- Joins a prosthetic forearm to its friction elbow on the right side. Needed: 30 a year.
- Datum: the elbow's axis, X outward from the arm's middle, Z up the forearm, Y to the back.
- Forearm shell: flat pads at x = 31 with M3 threads at z = 40 and 66. Its skin is open there from y = -16.3 to 16.2, up to z = 77.
- Steel axle, put in from the inside: hexagon head 19 across flats and 5 thick, then a seat of 12.08 diameter. It must not turn in the strut.
- Steel shim ring 28 x 20 x 0.5, bonded to the strut with epoxy so that it can't turn, whose outer face, at x = 41.5, rubs on the elbow's lining.
- Fixed stop below the axis, x = 34 to 42.5, y = ±13: a ridge at z = -15.4 whose two flanks fall by 20°. The strut must land on it at 0° and at 110°, folding backward.
- The elbow slips at 2.8 N m on this side.

All of the elbow's torque on this side crosses two screws 26 mm apart: 2.8 / 0.026 = 108 N each. Against a stop the elbow can't slip, and every further 10 N at the palm, 312 mm from the axis, adds 10 x 0.312 / 2 / 0.026 = 60 N to each. That asks for a thick plate rather than a shell, so the strut is 10.5 mm thick at the axis. It is PETG, printed lying on its inner face at 80% fill, so that the layers run along the load. Seven millimetres remain under each screw head.

The hexagon pocket is 18.92 mm across, which grips the axle's 19 mm head by 0.08. A print can stray by more than that, so the pocket is first tried in a short test piece, and its size corrected until the head has to be pressed in. The bore is reamed to 12 for the seat. A spigot of 19.7 mm centres the shim, which lies in a recess 0.5 mm deep.

The end round the axis has a radius of 14.5 mm. In front, a heel with a 20° underside lies on the stop's front flank when the arm is straight. At 110° the strut's straight back edge, 14.5 mm from the axis, lies on the other flank. Both contacts are faces, not corners.

Above the elbow the strut widens to 32 mm and fills the opening in the skin.

The part in CadQuery (millimetres):

```python
"""Right strut."""

import math
import cadquery as cq

GAP = 0.3  # between printed faces that move or meet at a seam
LEAD = 0.4  # lead-in chamfer
M3_CLEAR = 3.4
ARM = [(0, 57, 52), (18, 55.5, 51), (44, 52.5, 49), (76, 49.5, 46.5), (85, 47.5, 45.5), (100, 42.5, 43.5), (113, 35, 42), (128, 32, 41),
       (137, 32.5, 41), (160, 37.5, 41.5), (184, 44, 42), (195, 47, 42), (207, 49.5, 42), (227, 48.5, 42), (260, 47, 41.5), (285, 44.5, 40.5),
       (298, 42, 39.5), (320, 37, 35.5)]
ARM_FULLNESS = 2.2
ELBOW_Z, ELBOW_RANGE = 108, 110
STRUT_IN, STRUT_OUT, STRUT_R = 31, 41.5, 14.5
WEDGE_OUT, WEDGE_HALF, WEDGE_Z0, WEDGE_Z1 = 43.5, 16, 136, 185
STRUT_BLEND = [(137, 1.6), (146, 1.6), (157, 1.6), (168, 1.4), (176, 0.5)]  # height and width
STRUT_SCREWS = (148, 174)
STRUT_SCREW_X = 38
HEEL_TOE = 12
DISC_BORE = 20
SHIM_T, SPIGOT_D = 0.5, DISC_BORE - GAP  # the shim to DIN 988, and the spigot that centres it
HUB_HEX = 19
HUB_HEAD = 5
HUB_BORE = 12
HUB_TIGHT = 0.08


def polar(r, degrees):
    return r * math.cos(math.radians(degrees)), r * math.sin(math.radians(degrees))


def sizes_at(rows, z):
    """A table's sizes at a height, on smooth curves that never overshoot its rows."""
    k = min(max(sum(row[0] <= z for row in rows) - 1, 0), len(rows) - 2)
    step = rows[k + 1][0] - rows[k][0]
    t = (z - rows[k][0]) / step

    def rate(i, column):
        i = min(max(i, 0), len(rows) - 2)
        return (rows[i + 1][column] - rows[i][column]) / (rows[i + 1][0] - rows[i][0])

    def slope(i, column):
        p, q = rate(i - 1, column), rate(i, column)
        return 2 * p * q / (p + q) if p * q > 0 else 0

    return [(1 + 2 * t) * (1 - t) ** 2 * rows[k][c] + t * t * (3 - 2 * t) * rows[k + 1][c] + step * t * (1 - t) * ((1 - t) * slope(k, c) - t * slope(k + 1, c))
            for c in range(1, len(rows[0]))]


def arm_size(z, wall=0.0):
    """Half width and half depth of the arm, or of the room inside a wall."""
    return [v - wall * math.hypot(1, (over - under) / 8) for v, under, over in zip(sizes_at(ARM, z), sizes_at(ARM, z - 4), sizes_at(ARM, z + 4))]


def stop_roof(y):
    """The height of the stop's top under the axis; the strut's edge lies on it at the end of the range."""
    along, across = polar(1, ELBOW_RANGE - 90)
    return -(STRUT_R + y * across) / along


def make_right_strut():
    """About the elbow's axis, which is X; the heights in the constants count from 108 below it."""
    top = WEDGE_Z0 - ELBOW_Z
    # This heel lies on the fixed stop when the arm is straight
    heel = [(-HEEL_TOE, stop_roof(HEEL_TOE)), (-STRUT_R, stop_roof(HEEL_TOE))]
    strut = (
        cq.Workplane("YZ", origin=(STRUT_IN, 0, 0))
        .moveTo(STRUT_R, top)
        .lineTo(STRUT_R, 0)
        .threePointArc(polar(STRUT_R, (ELBOW_RANGE - 180) / 2), polar(STRUT_R, ELBOW_RANGE - 180))
        .lineTo(*heel[0])
        .lineTo(*heel[1])
        .lineTo(-STRUT_R, top)
        .close()
        .extrude(STRUT_OUT - STRUT_IN)
        .faces(">X").edges("|Z").chamfer(0.5)
    )

    wedge = [(STRUT_IN, WEDGE_HALF), (STRUT_OUT - 0.6, WEDGE_HALF), (STRUT_OUT + 0.2, WEDGE_HALF - 0.8), (WEDGE_OUT, WEDGE_HALF / 2)]
    strut = strut.union(
        cq.Workplane("XY", origin=(0, 0, top))
        .polyline(wedge + [(x, -y) for x, y in wedge[::-1]])
        .close()
        .extrude(WEDGE_Z1 - WEDGE_Z0)
    )

    # A blend runs up its front and laps over the opening's edge, just outside the skin
    sections = []
    for z, wide in STRUT_BLEND:
        a, b = arm_size(z)
        edge = a * (1 - (WEDGE_HALF / b) ** ARM_FULLNESS) ** (1 / ARM_FULLNESS) + 3 * GAP
        corners = [(0, GAP), (0, -wide), (wide + GAP, GAP)]
        sections.append(cq.Wire.makePolygon([cq.Vector(edge + x, y - WEDGE_HALF, z - ELBOW_Z) for x, y in corners], close=True))
    strut = strut.union(cq.Workplane(obj=cq.Solid.makeLoft(sections)))

    # Seat of the shim, and pocket for the hub's head
    outside = cq.Workplane("YZ", origin=(STRUT_OUT, 0, 0))
    seat = (
        outside.circle(STRUT_R + GAP).extrude(-SHIM_T)
        .union(outside.center(0, -STRUT_R).rect(4 * STRUT_R, 2 * STRUT_R).extrude(-SHIM_T))
        .cut(cq.Workplane("YZ", origin=(STRUT_OUT, 0, 0)).circle(SPIGOT_D / 2).extrude(-SHIM_T))
    )
    pocket = (
        cq.Workplane("YZ", origin=(STRUT_IN, 0, 0))
        .polygon(6, (HUB_HEX - HUB_TIGHT) / math.cos(math.radians(30)))
        .extrude(HUB_HEAD)
    )
    return (
        strut.cut(seat)
        .cut(pocket)
        .copyWorkplane(cq.Workplane("ZY", origin=(STRUT_IN + HUB_HEAD, 0, 0)))
        .pushPoints([(0, 0)])
        .cskHole(HUB_BORE, HUB_BORE + 2 * LEAD, 90, depth=10)
        .copyWorkplane(cq.Workplane("YZ", origin=(WEDGE_OUT, 0, 0)))
        .pushPoints([(0, z - ELBOW_Z) for z in STRUT_SCREWS])
        .cboreHole(M3_CLEAR, 6.4, WEDGE_OUT - STRUT_SCREW_X)
    )


result = make_right_strut()
```
